On a bench machine that lays rings of glue, this piece joins the customer's part nest to a vertical spindle turning at up to 200 rpm, with 2 N m at most. Measured from the spindle's 16 mm shoulder, the shaft end is 11.95 mm in diameter and 6.5 mm long, with a flat 5.5 mm from the axis that starts 1 mm up; the bearing housing's 34 mm neck ends 1 mm below the shoulder, and dripping glue must not run into it. The nest has a 6 mm pilot pin and four M3 screws on a 46 mm circle, weighs up to 2 kg with its part and is changed often; 200 are needed a year.

The nest's screws and the drips set the diameter. At 52 mm there is 1.5 mm of metal outside the M3 threads, and the rim overhangs the bearing neck by 9 mm, so glue falls clear.

I turn it from C45, because the M3 threads are used at every nest change and steel wears better than aluminium. Rim, 12 mm socket and 6 mm pilot are cut in one chucking, so the nest runs true. The 10 mm thickness is a 7 mm socket plus 3 mm for the pilot.

An M4 set screw bears on the shaft's flat; 2 N m at 5.5 mm is about 360 N. Its hole is opened to 4.5 mm for the outer 11 mm, so a 10 mm screw threads only near the shaft. It lies midway between two nest holes. Chrome keeps rust off.

The model, in CadQuery:

```python
"""Fixture disc."""

from math import radians, tan
import cadquery as cq

LEAD = 0.5  # lead-in chamfer
BREAK = 0.3  # lead-in on small pieces
POINT = tan(radians(20))  # height of a 140 degree drill point over its radius
M3 = 3
M4, M4_CLEAR = 4, 4.5

JOURNAL = 12
DISC_D = 52
DISC_T = 10
DISC_SOCKET = 7
DISC_PILOT = 6
DISC_HOLES_D = 46
DISC_SCREW_Z, DISC_SCREW_FREE = 3.5, 11

disc = (
    cq.Workplane("XY")
    .circle(DISC_D / 2)
    .extrude(DISC_T)
    .edges("%CIRCLE")
    .chamfer(BREAK)
    .faces("<Z")
    .workplane(origin=(0, 0, 0))
    .cboreHole(DISC_PILOT, JOURNAL, DISC_SOCKET)
)
disc = disc.faces("<Z").edges(cq.selectors.RadiusNthSelector(0)).chamfer(LEAD)
disc = disc.faces(">Z").edges(cq.selectors.RadiusNthSelector(0)).chamfer(BREAK)
disc = (
    disc.faces(">Z")
    .workplane(origin=(0, 0, DISC_T))
    .polarArray(DISC_HOLES_D / 2, 45, 360, 4)
    .hole(M3)
)

# set screw
screw_origin = (DISC_D / 2, 0, DISC_SCREW_Z)
screw = cq.Workplane("YZ", origin=screw_origin).circle(M4 / 2).extrude(-DISC_D / 2)
clearance = (
    cq.Workplane("XZ", origin=screw_origin)
    .polyline(
        [
            (0, 0),
            (0, M4_CLEAR / 2),
            (-DISC_SCREW_FREE, M4_CLEAR / 2),
            (-DISC_SCREW_FREE - POINT * M4_CLEAR / 2, 0),
        ]
    )
    .close()
    .revolve(360, (0, 0), (1, 0))
)

result = disc.cut(screw).cut(clearance)
```
